- Holds the two plates of a handcuff's lock case together and apart, at two places in each cuff. One part must serve both.
- Plates: 1.21 mm thick, inner faces 5.24 mm apart; holes 3.5 mm at the back, 2.8 mm at the front.
- First place: a pawl with a 5.5 mm bore turns on it next to the back plate. A spring coil with a 5.8 mm bore sits above the pawl.
- Second place: a lever with a 4.5 mm bore, 1.21 mm thick, turns on it next to the front plate, with 0.3 mm of end play. It must not drop toward the back.
- Load: about 170 N across the rivet from the pawl, when the key is twisted against the set lock.
- Greased inside, sweat outside. 800,000 a year, both places together.

A single stepped pillar covers both places, so one heading tool makes all 800,000.

From the back plate it is 5.35 mm in diameter for 3.73 mm, which carries the pawl and centres the coil. Above that it is 4.35 mm for the last 1.51 mm. There the lever turns between the step and the front plate, with 1.51 - 1.21 = 0.3 mm of end play. At the pawl's place the step does no harm.

The tails are 3.35 mm at the back and 2.65 mm at the front, leaving shoulders of 1.0 and 0.85 mm that set the gap. Even with all 170 N on the thinner tail, the shear is 170 / 5.5 = 31 MPa, low for C10C.

The ends are spun over into heads of 4.7 and 3.8 mm. The finish is bright zinc, which bears the spinning.

The part in CadQuery (millimetres):

```python
"""Case rivet. On one the pawl turns; on the other the release lever, above the step."""

import cadquery as cq

SHEET = 1.21  # 18 gauge: plates and levers
THICK = 3.04  # 11 gauge, cold-rolled to 0.06 either way: bow
SHIM = 1
PLAY, END_PLAY, BOW_PLAY = 0.15, 0.3, 0.2  # of a pin in its hole; along it, for the works and for the bow
GAP = THICK + 2 * SHIM + BOW_PLAY  # between the plates
ROOF = SHEET + GAP
FACE = 2 * SHEET + GAP
BACK_TAIL_HOLE = 3.5
FRONT_TAIL_HOLE = 2.8
HEAD_HIGH = 1.1
HEAD_RIM = 0.25
CASE_HEAD = 4.7
HEADED_R = 0.15
SET_HIGH = 1
CASE_SET = 3.8
PAWL_HOLE = 5.5
RELEASE_HOLE = 4.5
RELEASE_Z = ROOF - END_PLAY / 2 - SHEET


def ring(r, z):
    """Selects the round edge of radius r at height z, and none outside it."""
    reach = r + 0.1
    return cq.selectors.BoxSelector((-reach, -reach, z - 0.1), (reach, reach, z + 0.1), boundingbox=True)


def pillar(back_hole, steps, front_hole, set_d):
    """A rivet from the back face up: a tail, steps (the hole that runs on it, its top), and a tail with its front head."""
    back, front, r, z = (back_hole - PLAY) / 2, (front_hole - PLAY) / 2, set_d / 2, SHEET
    corners = [(0, 0), (back, 0), (back, z)]
    for hole, top in steps:
        corners += [((hole - PLAY) / 2, z), ((hole - PLAY) / 2, top)]
        z = top
    corners += [(front, ROOF), (front, FACE), (r, FACE), (r, FACE + SET_HIGH / 2),
                (r - SET_HIGH, FACE + SET_HIGH), (0, FACE + SET_HIGH)]
    return (
        cq.Workplane("XZ")
        .polyline(corners)
        .close()
        .revolve(360, (0, 0), (0, 1))
        .edges(ring(back, SHEET))
        .fillet(HEADED_R)
        .edges(ring(front, ROOF))
        .fillet(HEADED_R)
        .edges(ring(r, FACE + SET_HIGH / 2))
        .fillet(SET_HIGH / 2)
    )


rivet = (
    cq.Workplane("XY")
    .circle(CASE_HEAD / 2)
    .extrude(-HEAD_HIGH)
    .faces("<Z")
    .edges()
    .fillet(HEAD_HIGH - HEAD_RIM)
    .union(pillar(BACK_TAIL_HOLE, [(PAWL_HOLE, RELEASE_Z - END_PLAY / 2), (RELEASE_HOLE, ROOF)], FRONT_TAIL_HOLE, CASE_SET))
)

result = rivet
```
